- Holds an angle sensor in line with the free end of a gearbox shaft and encloses the coupling between them.
- Datum: the gearbox's machined face, 70 across, with a centring bore of 30.1, 2.5 deep, and two M4 threads, 8 deep, on a 49 circle at 130° and 230°.
- The coupling is 16 across and reaches 22 out from that face.
- The sensor's flange must sit 30 out. It has a 16 spigot, 3 long, and two M3 × 8 screws on a 35 circle at 90° and 270°, through a flange 3 thick.
- The shafts should line up closely, since the coupling is small.
- Load: a 41 g sensor and the odd tug on its lead.
- Indoors, beside a warm gearbox. 60 a year.

Everything here shares one axis, so the housing is a turned part. Aluminium 6061-T6 is ample for a 41 g sensor.

Alignment comes from two fits: a 30 mm spigot, 2 mm long, in the gearbox's bore, and a 16.1 mm hole for the sensor's own spigot. Both are turned true to each other.

The body is 60 mm across and 30 mm long, which puts the sensor at its height. A 26 mm bore leaves 5 mm round the coupling and stops 24 mm from the gearbox face, 2 mm beyond the coupling's end.

Two 4.5 mm holes run the full length for long M4 screws, with 3.25 mm of wall outside them. The M3 threads are 8 mm deep, more than the 6 mm end wall, but they lie in the thick ring outside the bore and don't break into it.

The model, in CadQuery:

```python
"""Sensor housing. Its face on the gear case is z = 0; the sensor sits on top."""

import math
import cadquery as cq

HOUSING_D, HOUSING_L, HOUSING_END = 60, 30, 6
HOUSING_PCD, HOUSING_PILOT, HOUSING_PILOT_L = 49, 30, 2
SENSOR_PILOT = 16
SENSOR_PCD = 35
CLEAR = {3: 3.4, 4: 4.5, 5: 5.5, 6: 6.6, 8: 9, 10: 11, 12: 13.5}


def polar(radius, angle):
    return radius * math.cos(math.radians(angle)), radius * math.sin(math.radians(angle))


HOUSING_SCREWS = [polar(HOUSING_PCD / 2, a) for a in (130, 230)]  # over the M4 threads in the gearbox
SENSOR_SCREWS = [polar(SENSOR_PCD / 2, a) for a in (90, 270)]
SENSOR_TAP_L, SENSOR_DRILL_L = 8, 11


def housing_section():
    r, pilot, bore, hole = HOUSING_D / 2, HOUSING_PILOT / 2, HOUSING_PILOT / 2 - 2, SENSOR_PILOT / 2 + 0.05
    return ([(pilot - 0.5, -HOUSING_PILOT_L), (pilot, 0.5 - HOUSING_PILOT_L), (pilot, 0), (r, 0), (r, HOUSING_L - 1), (r - 1, HOUSING_L)],
            [(bore, -HOUSING_PILOT_L), (bore, HOUSING_L - HOUSING_END), (hole, HOUSING_L - HOUSING_END), (hole, HOUSING_L - 0.5), (hole + 0.5, HOUSING_L)])


outside, inside = housing_section()

housing = (
    cq.Workplane("XZ")
    .polyline(outside + inside[::-1]).close()
    .revolve(360, (0, 0), (0, 1))
    .faces(">Z").workplane(origin=(0, 0, HOUSING_L))
    .pushPoints(HOUSING_SCREWS).hole(CLEAR[4])
    .pushPoints(SENSOR_SCREWS).hole(3, SENSOR_TAP_L)  # M3
    .pushPoints(SENSOR_SCREWS).hole(2.5, SENSOR_DRILL_L)
)

result = housing
```
